A spraying drone lands on two long runners, often on rough ground and one end first.

- Each runner is held by two fittings for 20 mm tube, 158 mm to either side of its middle. An M4 screw goes through each, 15° from level.
- Foam sleeves, 20 mm inside and 160 mm long, cover both ends and touch the ground.
- For a steady stand, the ends must be at least 600 mm apart.
- Worst case: 665 N upward at one tip, after which the runner must still be straight.
- Mud, rain and crop chemicals.
- The yearly number is 600.

What matters here is the overhang. I make the runner 700 mm long, which leaves room for the sleeves outside the fittings and stands steadier than the 600 mm asked for. Each tip is then 350 − 158 = 192 mm beyond its fitting's centre.

A load of 665 N there gives 128 N·m. In 20 mm tube with a 2 mm wall that is 275 MPa, and about 283 at the screw hole. Common 6061-T6 yields at about 240 MPa and would stay bent, so the skid is 7075-T6, which yields near 500.

It is sawn to length and cross-drilled 4.5 mm at ±158 mm. With the holes only 15° from level, they lie near the neutral axis of the landing load and take little from the section. A jig holds both at the same angle. 7075 corrodes more readily than 6061 in mud and crop chemicals, so the skid is anodised black and sealed after drilling.

CAD program (CadQuery, mm):

```python
"""Skid."""

import cadquery as cq

CLEAR = {3: 3.4, 4: 4.5, 5: 5.5, 6: 6.6}
SKID_D = 20
GEAR_WALL = 1.5
SKID_WALL = 2
LEG_SPLAY = 15
LEG_Y = 158
SKID_L = 700


def gear_tube(diameter, length, holes, wall=GEAR_WALL):
    """A tube along z, with cross holes at (z, angle from x)."""
    tube = (
        cq.Workplane("XY", origin=(0, 0, -length / 2))
        .circle(diameter / 2)
        .circle(diameter / 2 - wall)
        .extrude(length)
    )
    for z, angle in holes:
        drill = (
            cq.Workplane("YZ")
            .cylinder(diameter + 1, CLEAR[4] / 2)
            .rotate((0, 0, 0), (0, 0, 1), angle)
            .translate((0, 0, z))
        )
        tube = tube.cut(drill)
    return tube


SKID_TUBE = (SKID_D, SKID_L, [(end * LEG_Y, LEG_SPLAY) for end in (1, -1)], SKID_WALL)

result = gear_tube(*SKID_TUBE)
```
